Two back-to-back bearings carry the output shaft of a robot gearbox. This part draws their inner rings together and holds that setting for life.
- Shaft: M68 × 1.5 outside thread, which begins 1 mm behind the rear bearing's face. Behind the thread the shaft is 66 across, and the part is fitted from that side.
- Bearing: the inner ring's face runs from 70 to 78 across. The outer ring stands still and mustn't be touched.
- A fixed ring gear begins 7.5 behind the bearing's face.
- Besides the preload, 1.2 kN along the shaft and 380 N m that tilt it.
- It must be turned with a tool that reaches in from behind.
- Greased, up to 90 °C; 600 a year.

A plain ring nut does this job in the least length. Its M68 × 1.5 thread has a core of about 66.4, so it just passes over the 66 shaft behind.

The outside is 77, which presses on nearly the whole face of the inner ring and stays inside its 78 edge. At 6 high the nut leaves 1.5 to the ring gear, and 5 mm of thread engage, a little over three turns.

There is no room for a spanner round the outside, so four slots, 6 wide and 2 deep, are milled into the rear face for a pin-type socket. The nut is turned, threaded and parted from 42CrMo4 tube. Thread and pressing face are cut together, so the face runs square and loads the bearing evenly. Threadlocker keeps the setting.

The part in build123d (millimetres):

```python
"""Lock nut."""

from build123d import *

NUT_THREAD = 68
NUT_DIAMETER = 77
NUT_HEIGHT = 6
NUT_SLOT = 6
NUT_SLOT_DEPTH = 2
LOCK_NUT = ([(NUT_DIAMETER, 0, 0.5), (NUT_DIAMETER, NUT_HEIGHT, 0.5)], [(NUT_THREAD, 0), (NUT_THREAD, NUT_HEIGHT)])


def contour(corners, hollow=False):
    """An outline as (radius, z, arc radius) points, with its chamfers cut. ("R", r) between two corners joins them by an arc."""
    arcs = {k + 1: c[1] for k, c in enumerate(corners) if c[0] == "R"}
    plain = [(Vector(c[0] / 2, c[1]), c[2] if len(c) > 2 else 0, arcs.get(k, 0)) for k, c in enumerate(corners) if c[0] != "R"]
    face = Vector(1 if hollow else -1, 0)
    spots = [plain[0][0] + face, *(p for p, _, _ in plain), plain[-1][0] + face]
    points = []
    for k, (p, edge, arc) in enumerate(plain):
        cut = [p + (spots[k + side] - p).normalized() * edge for side in (0, 2)] if edge else [p]
        points += [(q.X, q.Y, arc if n == 0 else 0) for n, q in enumerate(cut)]
    return points


def half_section(outside, inside=None):
    """Half the section of a turned piece, in the XZ plane."""
    outer = contour(outside)
    inner = contour(inside, hollow=True) if inside else []
    first = [] if inner and inner[0][1] == outer[0][1] else [(0, outer[0][1], 0)]
    last = [] if inner and inner[-1][1] == outer[-1][1] else [(0, outer[-1][1], 0)]
    back = [(r, z, -(inner[k + 1][2] if k + 1 < len(inner) else 0)) for k, (r, z, _) in enumerate(inner)][::-1]
    loop = first + outer + last + back
    with BuildSketch(Plane.XZ) as sketch:
        with BuildLine():
            for a, b in zip(loop, loop[1:] + loop[:1]):
                if b[2]:
                    RadiusArc(a[:2], b[:2], -b[2])
                elif a[:2] != b[:2]:
                    Line(a[:2], b[:2])
        make_face()
    return sketch.sketch


UNDER_TOP = (Align.CENTER, Align.CENTER, Align.MAX)

with BuildPart() as nut:
    revolve(half_section(*LOCK_NUT), Axis.Z)
    with Locations((0, 0, NUT_HEIGHT)):
        with PolarLocations(NUT_DIAMETER / 2, 4):
            Box(16, NUT_SLOT, NUT_SLOT_DEPTH, align=UNDER_TOP, mode=Mode.SUBTRACT)

result = nut.part
```
